Coolant that leaks inside a pumping cabinet must be caught in the base. This part is the floor and two long sides of the catch tray; separate plates are welded across its ends.

Requirements, measured from the middle of the base:

- Hold at least 15 l once the ends are on.
- Rest on two cross rails, 50 wide, centred 549 to front and rear, with nothing between them.
- Slide in from the rear between posts 617 apart, under beams 35 above the rails.
- Stay within 570 to front and rear, ends included.
- Take a bought outlet with a 47.8 mm thread and a 70 mm flange, 92 to the right and 450 to the rear.
- Resist water with 25% glycol.
- 300 a year.

The 35 of headroom settles the depth. At 30 high the tray passes with 5 to spare. At 610 wide it clears the posts by almost 4 on each side. With 1,136 of length it holds 607 x 1,136 x 28.5 = 19.7 l.

It is 1.5 mm 304 stainless, laser-cut and folded up along both long edges with a 1.5 inside radius. The tight corner leaves little gap for the end plates' TIG welds. Stainless needs no coating that a weld would burn. The outlet hole is 48.5, cut in the same laser run.

The folded sides carry the tray between the rails. Full, it bends by about 1 mm along them. The wide, flat floor sags more than that in the middle, so a shallow puddle will stay there after draining and must be wiped out.

CAD program (OpenSCAD, mm):

```openscad
// Tray.

$fn = 96;

D = 1200;
SKIN = 1.5;
TRAY = [610, 1136, 30];
TRAY_OUTLET = [92, 1050];
OUTLET_D = 47.8;  // ISO 228 G1 1/2

eps = 0.01;

// Rectangle standing on the x axis, with its two bottom corners rounded
module trough(width, height, r) {
    hull() {
        for (side = [-1, 1])
            translate([side * (width / 2 - r), r])
                circle(r);
        translate([-width / 2, r])
            square([width, height - r]);
    }
}

module inside() {
    translate([0, SKIN])
        trough(TRAY[0] - 2 * SKIN, TRAY[2] - SKIN + eps, SKIN);
}

module outlet() {
    translate([TRAY_OUTLET[0], TRAY_OUTLET[1] - D / 2, -eps])
        cylinder(d = OUTLET_D + 0.7, h = SKIN + 2 * eps);
}

module tray() {
    difference() {
        rotate([90, 0, 0])
            linear_extrude(TRAY[1], center = true)
                difference() {
                    trough(TRAY[0], TRAY[2], 2 * SKIN);
                    inside();
                }
        outlet();
    }
}

tray();
```
